We need the foot by which a router's beam stands on each column, 120 a year. Measured from the centre of the column's 25 mm top flange, the beam tube lies from 150 mm in front to 250 mm behind, and a bellows passes 211 mm in front; the flange has clearance holes for M16 at 475 and 315 mm inward and 265 and 505 mm outward, each 185 mm to front and rear, two more at 505 mm outward and 62 mm to each side, and four jack screws at 435 mm inward and 445 mm outward, also 185 mm to front and rear. A 5 mm resin joint fills the gap, cables rise through a 200 x 260 mm opening centred 25 mm inward, and the joint takes 15 kN down, 7 kN along the beam and 3 kN·m tipping forward.

The rear bolts end beneath a closed tube, where no nut could be held. So the pad carries the threads, and the bolts come up from below. It is 25 mm S235 plate: an M16 x 50 bolt passes 25 mm of flange and 5 mm of resin, and leaves 20 mm in the thread.

The plate is 1,070 mm long. It ends 210 mm in front, just short of the bellows, and 255 mm behind. Its cable opening matches the one below. It is left solid where the jack screws press.

Tipping asks little: 3 kN·m over rows 370 mm apart is 8 kN, shared by the four bolts of the rear row, before the beam's own weight helps. Two 16 mm dowels keep the beam square.

The outline is laser-cut. Threads are made after welding, which would pull them out of line, and the dowel holes are reamed with the flange once the bridge is squared.

The part in build123d (millimetres):

```python
"""Beam pad."""

from build123d import *

UP, DOWN = Vector(0, 0, 1), Vector(0, 0, -1)
CUT = Mode.SUBTRACT


def pm(*sizes):
    """Each size to both sides of the middle."""
    return [side * size for size in sizes for side in (-1, 1)]


def grid(xs, ys, zs=0):
    xs, ys, zs = (v if isinstance(v, (list, tuple)) else [v] for v in (xs, ys, zs))
    return [Vector(x, y, z) for x in xs for y in ys for z in zs]


def shift(points, by):
    return [Vector(p) + Vector(by) for p in points]


FLANGE = 25
CAP_X, CAP_W, CAP_Y, CAP_FRONT = 1165, 1070, 255, 210
CAP_BOLTS = grid((-475, -315, 265, 505), pm(185)) + grid(505, pm(62))
CAP_DOWELS = grid((-395, 385), -185)
DOWEL_D = 16
CAP_JACKS = grid((-435, 445), pm(185))
RISER_X, CABLE_WINDOW = 1140, (200, 260)  # the cables rise inside the column


def block(xs, ys, zs, mode=Mode.ADD):
    with Locations([tuple(sum(span) / 2 for span in (xs, ys, zs))]):
        Box(*(abs(b - a) for a, b in (xs, ys, zs)), mode=mode)


def rods(points, way, d, length, mode=Mode.ADD):
    with Locations(*[Plane(p, z_dir=way) for p in points]):
        Cylinder(d / 2, length, align=(Align.CENTER, Align.CENTER, Align.MIN), mode=mode)


def holes(points, way, d, depth):
    rods(points, way, d, depth, CUT)


def window(plane, centre, size, radius, depth):
    with BuildSketch(plane) as sketch:
        with Locations(centre):
            RectangleRounded(*size, radius)
    extrude(sketch.sketch, depth, both=True, mode=CUT)


front = CAP_FRONT
bolt_hole = 16
jack_hole = 0
t = FLANGE

with BuildPart() as plate:
    block(pm(CAP_W / 2), (-front, CAP_Y), pm(t / 2))
    fillet(plate.edges().filter_by(Axis.Z), 10)
    window(Plane.XY, (RISER_X - CAP_X, 0), CABLE_WINDOW, 40, t)
    holes(shift(CAP_BOLTS, UP * (t / 2)), DOWN, bolt_hole, t)
    holes(shift(CAP_DOWELS, UP * (t / 2)), DOWN, DOWEL_D, t)
    if jack_hole:
        holes(shift(CAP_JACKS, UP * (t / 2)), DOWN, jack_hole, t)

result = plate.part
```
